Inside a parts washer's tub, a level hose from the pump has to feed an upright gooseneck pipe. This part joins the two and turns the flow through 90°. It stays under water-based cleaner that collects oil and fuel, at room temperature.

Take the crossing of the hose and pipe axes as datum.
- Pipe: male G1/4 end, pointing down, which stops 8 mm above datum. It seals on a nitrile washer, 8 x 11 x 2 mm, to be squeezed to 1.6 mm.
- Hose: 12 mm bore, starting 23 mm from datum, with a 7 mm wide clip centred at 33.5 mm. The connection reaches it through a 14 mm hole in a housing wall whose near face is at 22 mm.
- A nut on the pipe has its lower face 22 mm above datum.

A steel seat above takes the pipe's bending and turning loads. What remains is 15 kPa of pump pressure and the squeeze on the washer. No passage may be narrower than the nozzle's 6 mm jet. We build 20,000 washers a year, with one in each.

With the pipe's loads carried elsewhere, this part only has to seal and guide fluid. Pressure lifts the pipe with just 0.015 x 136 mm² = 2 N. A plastic moulding is enough, and PP-GF30 does not rust in the cleaner. An unscrewing core forms the G1/4 thread in the mould, so nothing is machined.

The socket is 13.6 mm deep: 12 mm of thread plus the washer at 1.6 mm. The body is 19 mm across at the hose axis and 18.3 mm at the top, which leaves 2.6 mm of wall outside the thread. It ends 20 mm above the axis, 2 mm short of the nut.

The spigot is 12 mm, to suit the hose, and reaches 48 mm from the pipe's axis. That puts 25 mm of it in the hose, with the clip behind the barb. The 12.8 mm barb still passes the 14 mm hole.

The mould parts at the spigot's axis, and the outside tapers away from there both ways. A slide forms the spigot's bore, which narrows from 7.4 to 6.6 mm and stays wider than the jet.

The model, in build123d:

```python
"""Elbow."""

from build123d import *

G14 = 13.16
G14_L = 12
DRAFT = 1
SPIGOT_D = 12
BORE = 7
ELBOW_H = 20
ELBOW_L = 48
ELBOW_D = 19
ELBOW_FOOT = 7
RISER_D = 8
PIPE_SEAL_T = 2
SQUEEZE = 0.2
SOCKET_DEPTH = G14_L + (1 - SQUEEZE) * PIPE_SEAL_T


def spigot(length):
    """A solid hose tail along z with one barb."""
    r = SPIGOT_D / 2
    with BuildPart() as tail:
        with BuildSketch(Plane.XZ):
            Polygon((0, 0), (r, 0), (r, length - 5), (r + 0.4, length - 4.5), (r - 0.4, length), (0, length), align=None)
        revolve()
    return tail.part


with BuildPart() as elbow:
    with BuildSketch():
        Circle(ELBOW_D / 2)
    extrude(amount=ELBOW_H, taper=DRAFT)
    with BuildSketch():
        Circle(ELBOW_D / 2)
    extrude(amount=-ELBOW_FOOT, taper=20)
    add(Rot(X=-90) * spigot(ELBOW_L))
    with Locations((0, 0, ELBOW_H)):
        Hole(G14 / 2, SOCKET_DEPTH)
    with BuildSketch(Plane.XY.offset(ELBOW_H - SOCKET_DEPTH)):
        Circle(RISER_D / 2)
    extrude(amount=SOCKET_DEPTH - ELBOW_H - RISER_D / 2, taper=DRAFT, mode=Mode.SUBTRACT)
    with BuildSketch(Plane.XZ.offset(-ELBOW_L)):
        Circle(BORE / 2 + 0.2)
    extrude(amount=ELBOW_L, taper=DRAFT / 2, mode=Mode.SUBTRACT)

result = elbow.part
```
